This is the lowest ring of an oil diffusion pump's vacuum body, round the boiling oil. Heights are measured down from its upper end.

- Upper end: joined for good to a barrel of 197 mm outside and 193 mm inside diameter.
- Lower end: stands 63 mm down on a boiler plate's ledge, 192.8 to 197 mm in diameter, and is joined to it from inside.
- A loose jet base, 189.4 mm outside, is lowered in from above and occupies 19 to 62 mm. Oil must return past it through a gap of 0.6 to 1.2 mm a side over part of that height.
- A 16 mm sight tube enters at 52 mm. A 4 mm locating pin enters at 54 mm, a quarter turn clockwise from the tube, seen from above.
- 1 bar outside, vacuum and silicone oil at up to 240 °C inside.
- 400 a year.

With the barrel's 193 mm bore carried straight down, the jet base would have 1.8 mm a side, which is too much. The wall must therefore be thicker in one zone, and rolled sheet has only one thickness. I turn it from 304 tube, which welds to the rest of the body.

A land of 191 mm bore runs from 12 to 40 mm and leaves 0.8 mm a side. A taper over the first 12 mm leads the base in. Below the land the bore returns to 193 mm. That keeps both cross holes, 16.25 mm for the tube and 4.1 mm for the pin, out of the land, and leaves room at the bottom weld.

The lower end is a plain 2 mm wall, square to its ledge. Outside, a 198.4 mm collar covers the first 19 mm and chamfers down to 197 mm. The holes are drilled in a jig after turning, so that their heights and the quarter turn between them repeat.

The model, in FreeCAD:

```python
"""Boiler wall, drawn upside down: z = 0 is its upper end, and z runs down.

BOILER_Z, FLOOR_Z and the other heights named Z are measured down from the face of the pump's inlet flange.
"""

import FreeCAD as App
import Part
from FreeCAD import Vector

PLAY = 0.1  # on the diameter of the pin's hole
BODY_R = 98.5
WALL = 2
BORE_R = BODY_R - WALL
BOILER_Z, BAND_H, BAND_R = 414, 20, 99.2
GUIDE_R, GUIDE_LEAD, GUIDE_END = 95.5, 12, 40  # a turned land that centres the jet base, which passes the welds with 1.8 a side
FLOOR_Z = 472
REBATE = 1
GUTTER_DEPTH = 4
GUTTER_Z = FLOOR_Z + GUTTER_DEPTH
RIM_Z = GUTTER_Z + REBATE
BOILER_H = RIM_Z - BOILER_Z
PIN_D = 4
PIN_H = 8
FRONT = 270
NECK_D = 16
NECK_HOLE = 16.25
NECK_WALL = 2
NECK_PORT = NECK_D - 2 * NECK_WALL
NECK_ZS = (FLOOR_Z - NECK_PORT / 2, 404)  # the sight tube's bore ends level with the boiler's floor; the second height is that of a tube in the barrel


def turned(*outline):
    points = [Vector(r, 0, z) for r, z in outline]
    face = Part.Face(Part.makePolygon(points + points[:1]))
    return face.revolve(Vector(0, 0, 0), Vector(0, 0, 1), 360)


def radial_hole(azimuth, z, radius):
    """A cutter through one side of the wall, square to the pump's axis."""
    out = App.Rotation(Vector(0, 0, 1), azimuth).multVec(Vector(1, 0, 0))
    return Part.makeCylinder(radius, 10, out * (BODY_R - 5) + Vector(0, 0, z), out)


wall = turned((BORE_R, 0), (BAND_R, 0), (BAND_R, BAND_H - 1), (BODY_R, BAND_H + 1), (BODY_R, BOILER_H),
              (BORE_R, BOILER_H), (BORE_R, GUIDE_END + 2), (GUIDE_R, GUIDE_END), (GUIDE_R, GUIDE_LEAD))
wall = wall.cut(radial_hole(FRONT, NECK_ZS[0] - BOILER_Z, NECK_HOLE / 2))
wall = wall.cut(radial_hole(0, GUTTER_Z - PIN_H - BOILER_Z, (PIN_D + PLAY) / 2))

result = wall
Part.show(result)
```
